The white, sloping deck of a toy robot needs a patch of blue on its left side, with shadow lines that break up the flat surface, and the maker wants no painting. The patch goes into a pocket 0.7 mm deep, whose corners lie at (31, 0), (45.5, -0.5), (45.5, 30.5) and (26.5, 30.5) mm, measured across from the robot's middle and up the slope, with 1.5 mm corner radii, 0.1 mm of extra room all round at the floor, and walls that open outward by 30°. It carries no load beyond a child's fingers and the knocks of indoor play, and 60,000 are made a year.

Blue without paint means a separate piece, moulded in coloured ABS. Its back is flat and lies on 0.05 mm of cement in the pocket, which locates it sideways, so it needs no pegs.

For the shadow lines I step the top like three overlapping tiles. Each starts about 2.2 mm above the deck at its lower edge and falls to about 1.1 mm at its upper one. That leaves 1.75 to 2.85 mm of thickness, enough to fill easily. The steps rise over 0.3 mm and the sides lean by 8°, so everything draws straight off the flat back.

The gate is on the upper edge. Its stub would lie in the pocket, where there is only 0.1 mm to spare, so it has to be cut flush before cementing.

CAD program (CadQuery, mm):

```python
"""Left deck insert."""

import cadquery as cq

CEMENT = 0.05
POCKET = 0.7  # depth of the seats of the blue trim
DECK_INSERT = [(31, 0), (45.5, -0.5), (45.5, 30.5), (26.5, 30.5)]  # x, and distance up the deck
CORNER = 1.5

points = DECK_INSERT
count = 3

y0, y1 = min(p[1] for p in points), max(p[1] for p in points)
step = (y1 - y0) / count
tiles = [corner for k in range(count) for corner in ((y0 + k * step + (0.3 if k else -1), 2.2), (y0 + (k + 1) * step + (k == count - 1), 1.1))]

outline = cq.Sketch().polygon([*points, points[0]]).vertices().fillet(CORNER)
stepped = cq.Workplane("YZ").polyline([(y1 + 1, -2), (y0 - 1, -2), *tiles]).close().extrude(60, both=True)

result = (
    cq.Workplane("XY", origin=(0, 0, CEMENT - POCKET))
    .placeSketch(outline)
    .extrude(2.4 - (CEMENT - POCKET), taper=8)
    .intersect(stepped)
)
```
